- Bridge that carries a heated inlet or detector on the frame of an instrument's lid. Two per instrument, 3,000 a year.
- Datum: the frame's upper face, on the zone's vertical axis.
- A heater block, 30 x 36 mm and 25 mm high, stands on datum level over an opening in the frame. The opening is 34 mm wide and runs from 20 mm ahead to 28 mm behind. A nut from below pulls the block up against the bridge.
- Insulation, 57.6 mm wide, 60 mm long and 25 mm high, surrounds the block. It slides in after the bridge is on the frame. Heater and sensor leads leave rearward.
- On top sits a 54 mm flange with three M3 clearance holes on a 22 mm radius, evenly spaced, one of them straight ahead of the axis. A 10 mm tube passes through. The flange can only be fastened from above, and resists about 6,750 N mm of spanner torque: 500 N at the flats of a 27 mm nut, 13.5 mm from the axis.
- The block runs at 300 °C on a 60 W heater; the frame should stay near 50 °C.
- Room: 64 mm outboard.

The bridge touches a 300 °C block and stands on a frame that should stay cool, so heat loss decides the material. Its two legs are 60 mm wide, 1 mm thick and about 25 mm long. In stainless they pass roughly 16 × 0.00012 × 250 / 0.025 = 19 W. Mild steel conducts three times as well and would use up nearly the whole 60 W heater.

A hat folded from one sheet stays open at both ends. The insulation slides in there and the leads come out. Inside it is 60 mm wide and 25 mm high, to suit the insulation and let the block bear on the underside. Feet reaching 45 mm from the axis give flat areas to weld to the frame.

The top has a 10.3 mm hole for the tube and three 3 mm holes for pressed-in studs, so the flange is nutted from above. At 22 mm radius, 6,750 N mm puts 6,750 / (3 × 22) = 102 N on each stud. Over the 5 mm² section of an M3 thread that is about 20 N/mm², which it bears easily.

CAD program (CadQuery, mm):

```python
"""Zone mount."""

from math import cos, radians, sin
import cadquery as cq

T = 1
T_FRAME = 1.2
BOARD = 25
ROOF = 372
FRAME = ROOF + T + BOARD + T_FRAME
MOUNT = FRAME + BOARD + T
FLANGE_STUDS = [(22 * cos(radians(a)), 22 * sin(radians(a))) for a in (30, 150, 270)]

height = MOUNT - FRAME

# Half of the bent sheet, from the middle of the top to the tip of the foot
half = (
    cq.Workplane("XZ")
    .moveTo(0, height)
    .lineTo(31 - 2 * T, height)
    .tangentArcPoint((31, height - 2 * T), relative=False)
    .lineTo(31, 2 * T)
    .tangentArcPoint((30 + 2 * T, T), relative=False)
    .lineTo(45, T)
    .lineTo(45, 0)
    .lineTo(30 + 2 * T, 0)
    .tangentArcPoint((30, 2 * T), relative=False)
    .lineTo(30, height - 2 * T)
    .tangentArcPoint((31 - 2 * T, height - T), relative=False)
    .lineTo(0, height - T)
    .close()
    .extrude(60 / 2, both=True)
)

result = (
    half.mirror("YZ", union=True)
    .faces(">Z")
    .workplane(origin=(0, 0, 0))
    .hole(10.3)
    .pushPoints(FLANGE_STUDS)
    .hole(3)
)
```
